- Joins four permanent magnets to a motor's shaft and closes their magnetic circuit; about 0.6 mWb enters or leaves at each magnet.
- Magnets: 50 mm long, 15 wide, inner face 11.2 mm in radius, bonded on. The rotor turns in the stator with a 0.5 mm air gap.
- Shaft: 9.98 mm in diameter, with a hardened straight knurl, 10.08 mm over the crests, from 15 to 35 mm from the core's end.
- Brass hubs lie against both end faces; their lugs reach over the core at 22.6 mm inside diameter.
- Torque: 0.48 N m running, 1.35 N m at peak, reversing. Speed up to 5000 rpm.
- 1,500 a year.

The field in a rotor like this hardly changes as it turns with the magnets, so a solid core will do and no sheets are needed. Free-cutting steel conducts the flux and turns quickly from bar.

It is a plain sleeve, 50 mm long like the magnets. The outside is 22.36 mm, which leaves a 0.02 mm glue line under them. The bore is 10 H7. Between the two lies a wall of 6.2 mm, and half a magnet's flux, 0.3 mWb over 6.2 × 50 mm, is about 1 T, well short of saturation.

Any runout here eats into the air gap, so the outside and the bore are cut in one chucking. The bore needs no key: the shaft's hard knurl is 0.08 mm larger across and presses its own grooves, while the plain shaft on both sides keeps the core centred. Chamfers of 0.3 mm at the ends start the press fit and ease the magnets on.

The part in build123d (millimetres):

```python
"""Rotor core."""

from build123d import *

LEAD_IN = 0.3
HUB_BORE = 10  # H7, in the core and in both brass hubs
MAGNET_T = 2.5
ROTOR_D, WRAP_T = 28, 0.3
BOND = 0.02  # glue line
MAGNET_D = ROTOR_D - 2 * WRAP_T
CORE_D = MAGNET_D - 2 * MAGNET_T
SHEET_T, SHEETS = 0.5, 100  # the stator's sheets: the core is solid, and as long as their stack
STACK_L = SHEETS * SHEET_T
d = CORE_D - 2 * BOND
bore = HUB_BORE
width = STACK_L
edge = LEAD_IN

with BuildPart() as part:
    with BuildSketch():
        Circle(d / 2)
        Circle(bore / 2, mode=Mode.SUBTRACT)
    extrude(amount=width)
    if edge:
        chamfer(part.edges().filter_by(GeomType.CIRCLE), edge)

result = part.part
```
